A hospital robot needs its lowest shelf, for 30 kg in totes, 120 times a year. Positions are from the middle of the shelf's top, x lengthwise toward the rear. Four corner posts have inner faces at x ±338 and begin at y ±173; they take M5 screws at y ±199, 25 and 70 mm down. The long sides are open for loading, flush with the posts at y ±225, and the cabinet's floor lies 108 mm below. At the rear the shelf continues between the posts, to an end wall lined at x 386.5. At the front a liner takes M4 screws at y ±158, 25 mm down. Once the shelf is in, four M10 bolts with 20 mm washers must still reach the floor at (±272, ±178). A rubber mat will cover the top. Two hat-section stiffeners of 2 mm aluminium, 28 mm deep and 400 mm long, will be spot-welded across the underside at x ±113.

The open sides need a beam that does not block them, and there are 108 mm free below. I fold the sheet down there into deep fascias, which also close the space under the shelf. Each carries 147 N over 676 mm, a moment of 12.4 N m, and a web of 2 x 108 mm sees 3 MPa. Lips of 15 mm stiffen their lower edges.

At the corners, tabs turn down flat against the posts and take two M5 each. So eight screws share the load, about 37 N apiece. The front tabs reach further inward and catch the liner's screws as well. At the rear a tongue runs between the posts to x 386, with its edge turned down 26 mm.

Four 24 mm holes let washers and bolts through, and the mat hides them. It is all one laser-cut blank of 2 mm 5052, so no joints lie between the top and its fascias. But over the 450 mm from fascia to fascia the bare sheet would sag by about 11 mm under 30 kg. The two stiffeners carry that span through their spot welds, and are over a hundred times as stiff as the sheet, so the shelf must not be loaded without them. Its edges are broken by 0.3 mm for the hands that load it.

CAD program (CadQuery, mm):

```python
"""Lower shelf. Heights count from the ground: the shelf's top is at z = 540."""

import cadquery as cq

CLEAR = {3: 3.4, 4: 4.5, 5: 5.5, 6: 6.6, 8: 9, 10: 11}  # clearance holes, ISO 273
SKIN = 2  # aluminium sheet of shells, bands, shelves and walls, bent at a radius of one thickness
SEAM = 0.3  # gap at the shelf's ends, to the posts and the front liner
EDGE_BREAK = 0.3  # on the cut edges of the sheets that a hand meets
PILLAR_X = 272
PILLAR_Y = 178
CAB_X = 390
CAB_Y = 225
CAB_Z = 432
POST = 52
POST_HOLE = 26
OPEN_X, OPEN_Y = CAB_X - POST, CAB_Y - POST
LOWER_Z = 540
LIP = 15
SHELF_TAB_Y = 208
POST_LEVELS = (470, 515)  # screws into the posts
LINER_TAB_Y = 148

BEND = 2 * SKIN  # outside radius of a bend
ROOT = OPEN_X - 3 * SKIN  # where the tabs join the pan


def tab(end, x, bottom, y0, y1):
    """A strip that runs outwards from the pan and bends down at x; end is the side, -1 or 1."""
    return (
        cq.Workplane("XZ", origin=(0, y1, 0))
        .moveTo(end * x, bottom)
        .lineTo(end * x, LOWER_Z - BEND)
        .tangentArcPoint((end * (x - BEND), LOWER_Z), relative=False)
        .lineTo(end * ROOT, LOWER_Z)
        .lineTo(end * ROOT, LOWER_Z - SKIN)
        .lineTo(end * (x - BEND), LOWER_Z - SKIN)
        .tangentArcPoint((end * (x - SKIN), LOWER_Z - BEND), relative=False)
        .lineTo(end * (x - SKIN), bottom)
        .close()
        .extrude(y1 - y0)
    )


def plate(x0, x1, y):
    """A flat piece in the shelf's top sheet, from -y to y."""
    return (
        cq.Workplane("XY", origin=((x0 + x1) / 2, 0, LOWER_Z - SKIN))
        .rect(x1 - x0, 2 * y)
        .extrude(SKIN)
    )


def break_edges(body, size):
    """Chamfers a sheet's outline and cut-outs on both sides; small round holes stay square for their screws and clinch nuts."""
    sides = [(face, face.Edges()) for face in body.faces().vals()]
    skins = sorted((face for face, _ in sides), key=lambda f: f.Area())[-2:]
    cut = []
    for skin in skins:
        for edge in skin.Edges():
            if edge.IsClosed():
                continue
            other = next(
                face
                for face, edges in sides
                if not face.isSame(skin) and any(e.isSame(edge) for e in edges)
            )
            middle = edge.positionAt(0.5)
            if skin.normalAt(middle).dot(other.normalAt(middle)) < 0.9:
                cut.append(edge)
            elif not any(other.isSame(s) for s in skins):
                skins.append(other)
    return body.newObject(cut).chamfer(size)


# A pan with two deep fascias
pan = (
    cq.Workplane("YZ")
    .moveTo(0, LOWER_Z)
    .lineTo(CAB_Y - BEND, LOWER_Z)
    .tangentArcPoint((CAB_Y, LOWER_Z - BEND), relative=False)
    .lineTo(CAB_Y, CAB_Z + BEND)
    .tangentArcPoint((CAB_Y - BEND, CAB_Z), relative=False)
    .lineTo(CAB_Y - LIP, CAB_Z)
    .lineTo(CAB_Y - LIP, CAB_Z + SKIN)
    .lineTo(CAB_Y - BEND, CAB_Z + SKIN)
    .tangentArcPoint((CAB_Y - SKIN, CAB_Z + BEND), relative=False)
    .lineTo(CAB_Y - SKIN, LOWER_Z - BEND)
    .tangentArcPoint((CAB_Y - BEND, LOWER_Z - SKIN), relative=False)
    .lineTo(0, LOWER_Z - SKIN)
    .close()
    .extrude(OPEN_X - SEAM, both=True)
    .mirror("XZ", union=True)
)

# Tabs at its ends lie on the posts
reach = CAB_Y - 2 * SKIN - 0.5
for end, inner in ((-1, LINER_TAB_Y), (1, OPEN_Y + SKIN)):
    pan = pan.cut(plate(*sorted((end * ROOT, end * OPEN_X)), reach))
    for side in (-1, 1):
        y0, y1 = sorted((side * inner, side * SHELF_TAB_Y))
        pan = pan.union(tab(end, OPEN_X, POST_LEVELS[0] - 10, y0, y1))
pan = pan.union(plate(SEAM - OPEN_X, -ROOT, LINER_TAB_Y - SKIN))

# A tongue reaches between two posts to the end wall
tongue_y = OPEN_Y - 2 * SKIN - 0.5
pan = pan.union(tab(1, CAB_X - 2 * SKIN, LOWER_Z - 26, -tongue_y, tongue_y))

post_screws = (
    cq.Workplane("YZ")
    .pushPoints([(j * (OPEN_Y + POST_HOLE), z) for j in (-1, 1) for z in POST_LEVELS])
    .circle((CLEAR[5] + 0.5) / 2)
    .extrude(OPEN_X, both=True)
)
liner_screws = (
    cq.Workplane("YZ", origin=(-OPEN_X, 0, 0))
    .pushPoints([(j * (LINER_TAB_Y + 10), POST_LEVELS[1]) for j in (-1, 1)])
    .circle(CLEAR[5] / 2)
    .extrude(SKIN)
)
# the cabinet's bolts go in here, under the mat
bolt_holes = (
    cq.Workplane("XY", origin=(0, 0, LOWER_Z - SKIN))
    .rarray(2 * PILLAR_X, 2 * PILLAR_Y, 2, 2)
    .circle(24 / 2)
    .extrude(SKIN)
)
pan = pan.cut(post_screws).cut(liner_screws).cut(bolt_holes)

result = break_edges(pan, EDGE_BREAK)
```
